At the rod end of an 80 mm air cylinder, this collar seals and guides a 25 mm piston rod and holds back up to 15 bar. From the face that bears on its 82 mm bore circlip, the 82 mm seat with a 78 x 2 O-ring reaches 6 mm inward, its last 0.8 mm a cone at 30° from the axis that narrows to 81.1 mm and stops the collar, the body's end face is 6 mm outward, and a sleeve bearing on a shoulder 15.5 mm inward passes on stop loads of 15.4 kN; that sleeve has a 67.9 mm socket 7 mm deep and must stay put by itself. A 25 x 28 x 12 bush and a 25 x 33 x 5 lip seal go inside, the circlip leaves at least 60 mm open in the middle, and 3,000 sets are built a year.

Bush and seal together need 17 mm of length, far more than the 6 mm rim offers. The collar therefore grows both ways: a 42 mm boss runs out through the circlip until it is flush with the body, and a 68 mm hub runs in to the sleeve's shoulder at 15.5. That makes 21.5 mm in all.

The bush sits at the inner end, in a 28 mm bore 12 mm deep. The seal lies in a closed groove in the boss, with 2 mm of lip outside it and 2 mm of metal between it and the bush. The hole there is 25.4 mm, so the rod touches only the bush and the seal.

The hub is 0.1 mm larger than the sleeve's socket and holds it by press fit. Its 2 mm root fillet stays clear of the sleeve's edge, because the hub is 9.5 mm tall.

Everything is round, so it is turned from 6061-T6 bar without a die, and painted with its fits masked.

The model, in build123d:

```python
"""Collar. z = 0 is the face that bears on the retaining ring; the boss ends flush with the body."""

import math
from build123d import *

ROD_D = 25
CHAMFER = 0.5  # mouths of bores, ends of boss and hub
EDGE = 0.2  # broken edges of turned pieces
MOUTH_D = 82  # the collar's seat in the body
MOUTH_L = 12  # the body's end face to the inner face of the rim
LEAD_ANGLE = 30  # cones that a seal passes, from the axis
RING_LIP = 3.5  # end face to retaining ring
RING_T = 2.5
COVER_PLAY, COVER_CONE = 0.1, 0.4  # the cone on the rim leads it in and stops it in the body
COVER_T = MOUTH_L - RING_LIP - RING_T
BOSS_R = 1
CORD_GROOVE_H = 1.6
CORD_GROOVE_W = 2.65
AIR_LAND = 1  # beside the O-ring; the thick land bears on the retaining ring
RING_LAND = COVER_T - CORD_GROOVE_W - AIR_LAND
COLLAR_L, COLLAR_BOSS_D, HUB_D, HUB_R = 15.5, 42, 68, 2
ROD_HOLE = 25.4
ROD_BUSH_D, ROD_BUSH_L = 28, 12  # wrapped bush in an H7 seat
ROD_SEAL_D = 33
ROD_SEAL_GROOVE = 5.5
ROD_SEAL_LIP = 2


def tan(degrees):
    return math.tan(math.radians(degrees))


def lead(width):
    """The length of a lead-in that narrows by this width a side."""
    return width / tan(LEAD_ANGLE)


def half_section(*points):
    """A closed outline of (radius, z) points, to revolve about Z."""
    with BuildSketch(Plane.XZ) as section:
        with BuildLine():
            Polyline(*points, close=True)
        make_face()
    return section.sketch


def circles(part, d, z=None):
    """The round edges of one diameter about Z, at one height if given."""
    found = part.edges().filter_by(GeomType.CIRCLE).filter_by(lambda e: abs(e.radius - d / 2) < 1e-4)
    return found if z is None else found.filter_by(lambda e: abs(e.arc_center.Z - z) < 1e-4)


def ring_room(inner, outer, z, width):
    """The section of a groove or ring between two diameters, from z upward."""
    return half_section((inner / 2, z), (outer / 2, z), (outer / 2, z + width), (inner / 2, z + width))


def cover_rim():
    """The collar's rim, from the face that bears on the retaining ring, at z = 0, to the air side."""
    r, floor, roof = (MOUTH_D - COVER_PLAY) / 2, MOUTH_D / 2 - CORD_GROOVE_H, RING_LAND + CORD_GROOVE_W
    return [(r - EDGE, 0), (r, EDGE), (r, RING_LAND), (floor, RING_LAND), (floor, roof), (r, roof), (r, COVER_T - lead(COVER_CONE)), (r - COVER_CONE, COVER_T)]


foot = -RING_LIP - RING_T
with BuildPart() as collar:
    revolve(half_section(
        (ROD_HOLE / 2, foot), (COLLAR_BOSS_D / 2, foot), (COLLAR_BOSS_D / 2, 0), *cover_rim(), (HUB_D / 2, COVER_T), (HUB_D / 2, COLLAR_L),
        (ROD_BUSH_D / 2, COLLAR_L), (ROD_BUSH_D / 2, COLLAR_L - ROD_BUSH_L), (ROD_HOLE / 2, COLLAR_L - ROD_BUSH_L)), Axis.Z)
    fillet(circles(collar, COLLAR_BOSS_D, 0), BOSS_R)
    fillet(circles(collar, HUB_D, COVER_T), HUB_R)
    chamfer(circles(collar, COLLAR_BOSS_D, foot) + circles(collar, ROD_HOLE, foot) + circles(collar, HUB_D, COLLAR_L) + circles(collar, ROD_BUSH_D, COLLAR_L), CHAMFER)
    revolve(ring_room(ROD_D, ROD_SEAL_D, foot + ROD_SEAL_LIP, ROD_SEAL_GROOVE), Axis.Z, mode=Mode.SUBTRACT)

result = collar.part
```
